This lid closes a drone's battery case for good. Measure from the middle of the case's nose at its rim, y toward the tail and z up. The ABS tray is 33 mm wide and 76.3 mm long at the rim, with 1 mm walls and 1.6 mm corners at the nose. The pack slides nose first into a tunnel whose roof is at z = 1.3. The tunnel's end wall stops the nose, but is cut down to z = -2.8 beyond 7 mm on each side of the middle. A contact socket stands in a gap 8.5 mm wide in the middle of the nose, level with the rim. Inside, a latch tongue ends at y = 71.4 with its top at z = -8.5, and must not be lifted more than 2.3 mm near its end. A charge board with its top at z = -4.8 needs holding down at x = -11.5, y = 62.8. Its USB socket, 7.5 mm wide with its top at z = -2.35, sits at y = 58 in a notch of the +x wall that is open to the rim. Its lamp, at (6.6, 61.4), must be seen. Make 100,000 a year.

The lid has to be thin, join without screws and do several small jobs inside. I mould it in ABS, like the tray, so the two can be welded ultrasonically. The plate is 1 mm thick, which leaves 0.3 mm under the tunnel's roof, and its nose edge is bevelled so that it doesn't catch on the way in.

Lips 0.8 mm deep run inside the tray's flanks with 0.1 mm of play, and another lies at the tail; they centre the lid for welding. A flat underside would spread the ultrasound over the whole 1 mm width of the rim and melt it unevenly, so the lid has an energy director: a ridge 0.3 mm high and 0.6 mm wide, with a 90° point, 0.5 mm inside the lid's edge and so over the middle of the tray's wall. It runs in straight lengths between the corners, with breaks of 9 mm over the contact socket and the USB notch. While the lid stands on this ridge, its lips still reach 0.5 mm into the tray; the weld then melts the ridge and lets the lid down on the rim.

The rest are ribs in the same pull. One reaches down to z = -6.2 over the latch and stops it after 2.3 mm, before it is overbent. A tongue fills the notch above the USB socket and ends 0.1 mm over it. A peg ends 0.05 mm above the board's other side. A 1.5 mm hole shows the lamp. The gate has its own pad on the nose, where its mark rubs on nothing.

The part in FreeCAD (millimetres):

```python
"""Battery lid. Welded on the tray, and located in it by lips.
The middle of the case's nose at its rim, from which the brief measures, is at (0, -9, 26.8) here."""

import math
import FreeCAD as App
import Part
from FreeCAD import Vector

WALL = 1.0
DRAFT = 1.5
RIB_DRAFT = 0.6
PACK_HALF = 16.5
PACK_FRONT = -9
PACK_BOTTOM = 17
PACK_TOP = 27.8
PACK_TAIL, LEAD_IN = (65, 67.3), 0.8  # y of the tail end at the floor and at the lid
LATCH_END = 62.4
LATCH_THICK = 1.3
LATCH_LIFT = 2.3
CHARGE_Z = 21.2
CHARGE_Y = 49
CHARGE_LENGTH = 12
CHARGE_RAIL_X = 11.5
CHARGE_LAMP = (6.6, CHARGE_Y + 3.4)
USB_WIDTH = 7.5
USB_HEIGHT = 2.45
PACK_GATE_X = 10
BOARD_THICK = 0.8
CHARGE_TOP = CHARGE_Z + BOARD_THICK
DIRECTOR, DIRECTOR_INSET, DIRECTOR_BREAK = 0.3, 0.5, 4.5  # height, distance of its point from the lid's edge, half the length of a break


def tan(angle):
    return math.tan(math.radians(angle))


def post(x, y, root, tip, d, draft=RIB_DRAFT):
    """A boss or core pin, d across at its tip, that widens toward its root."""
    height = abs(tip - root)
    return Part.makeCone(d / 2 + height * tan(draft), d / 2, height, Vector(x, y, root), Vector(0, 0, tip - root))


def rectangle(x0, x1, y0, y1, z):
    return Part.makePolygon([Vector(x0, y0, z), Vector(x1, y0, z), Vector(x1, y1, z), Vector(x0, y1, z), Vector(x0, y0, z)])


def rib(x0, x1, y0, y1, root, tip, draft=RIB_DRAFT):
    """A rib or slot with these sizes at its tip, that widens toward its root."""
    more = abs(tip - root) * tan(draft)
    x0, x1, y0, y1 = min(x0, x1), max(x0, x1), min(y0, y1), max(y0, y1)
    return Part.makeLoft([rectangle(x0 - more, x1 + more, y0 - more, y1 + more, root), rectangle(x0, x1, y0, y1, tip)], True, True)


def director(start, end):
    """A straight length of the energy director under the lid, with a 90 degree point, between two places (x, y)."""
    root = Vector(*start, seam)
    along = Vector(*end, seam) - root
    across = Vector(along).normalize().cross(Vector(0, 0, DIRECTOR))
    profile = Part.makePolygon([root - across, root + across, root - Vector(0, 0, DIRECTOR), root - across])
    return Part.Face(profile).extrude(along)


def outline(inset, z):
    """The lid's outline at the height z, with its two front corners rounded."""
    x, y0, y1, r = PACK_HALF - inset, PACK_FRONT + inset, tail - inset, 1.6 - inset
    k = r * (1 - math.sqrt(0.5))
    return Part.Wire([edge.toShape() for edge in (
        Part.LineSegment(Vector(-x + r, y0, z), Vector(x - r, y0, z)),
        Part.Arc(Vector(x - r, y0, z), Vector(x - k, y0 + k, z), Vector(x, y0 + r, z)),
        Part.LineSegment(Vector(x, y0 + r, z), Vector(x, y1, z)),
        Part.LineSegment(Vector(x, y1, z), Vector(-x, y1, z)),
        Part.LineSegment(Vector(-x, y1, z), Vector(-x, y0 + r, z)),
        Part.Arc(Vector(-x, y0 + r, z), Vector(-x + k, y0 + k, z), Vector(-x + r, y0, z)),
    )])


seam, tail = PACK_TOP - WALL, PACK_TAIL[1]
lid = Part.makeLoft([outline(0, seam), outline(WALL * tan(DRAFT), PACK_TOP)], True, True)

# slanted lead-in along the top of the nose
x, y = -PACK_HALF - 1, PACK_FRONT + LEAD_IN
lead_in = Part.makePolygon([
    Vector(x, y - 2, PACK_TOP - 1.8),
    Vector(x, y + 1, PACK_TOP + 0.9),
    Vector(x, y - 2, PACK_TOP + 0.9),
    Vector(x, y - 2, PACK_TOP - 1.8),
])
lid = lid.cut(Part.Face(lead_in).extrude(Vector(2 * PACK_HALF + 2, 0, 0)))

parts = [rib(PACK_GATE_X - 2, PACK_GATE_X + 2, PACK_FRONT + 0.01, PACK_FRONT + 1, seam, seam + 0.7)]  # pad for the gate
inner = PACK_HALF - WALL - 0.1
for side in (-1, 1):
    parts.append(rib(side * (inner - 0.9), side * inner, PACK_FRONT + 2, tail - 2, seam, seam - 0.8))
parts.append(rib(-inner + 2, inner - 2, tail - 2.2, tail - 1.3, seam, seam - 0.8))

# energy director, which melts in the weld: it leaves out the corners, the contact socket and the USB notch
flank, nose_y, tail_y = PACK_HALF - DIRECTOR_INSET, PACK_FRONT + DIRECTOR_INSET, tail - DIRECTOR_INSET
corner_x, first, last = PACK_HALF - 1.6, PACK_FRONT + 1.6, tail - 1.6
parts.append(director((-flank, first), (-flank, last)))
parts.append(director((flank, first), (flank, CHARGE_Y - DIRECTOR_BREAK)))
parts.append(director((flank, CHARGE_Y + DIRECTOR_BREAK), (flank, last)))
parts.append(director((-corner_x, tail_y), (corner_x, tail_y)))
for side in (-1, 1):
    parts.append(director((side * DIRECTOR_BREAK, nose_y), (side * corner_x, nose_y)))
parts.append(rib(-4, 4, LATCH_END - 2.4, LATCH_END - 1.3, seam, PACK_BOTTOM + LATCH_THICK + LATCH_LIFT))  # stops the latch before it is overbent

# tongue over the charge socket, peg over the board's other end, and a hole for the charge lamp
parts.append(rib(inner - 0.2, PACK_HALF - 0.1, CHARGE_Y - USB_WIDTH / 2 - 0.1, CHARGE_Y + USB_WIDTH / 2 + 0.1, seam, CHARGE_TOP + USB_HEIGHT + 0.1))
parts.append(post(-CHARGE_RAIL_X, CHARGE_Y + CHARGE_LENGTH / 2 - 1.2, seam, CHARGE_TOP + 0.05, 1.4))
lid = lid.multiFuse(parts).removeSplitter()
lid = lid.cut(Part.makeCylinder(1.5 / 2, WALL + 2, Vector(*CHARGE_LAMP, seam - 1)))

result = lid
Part.show(result)
```
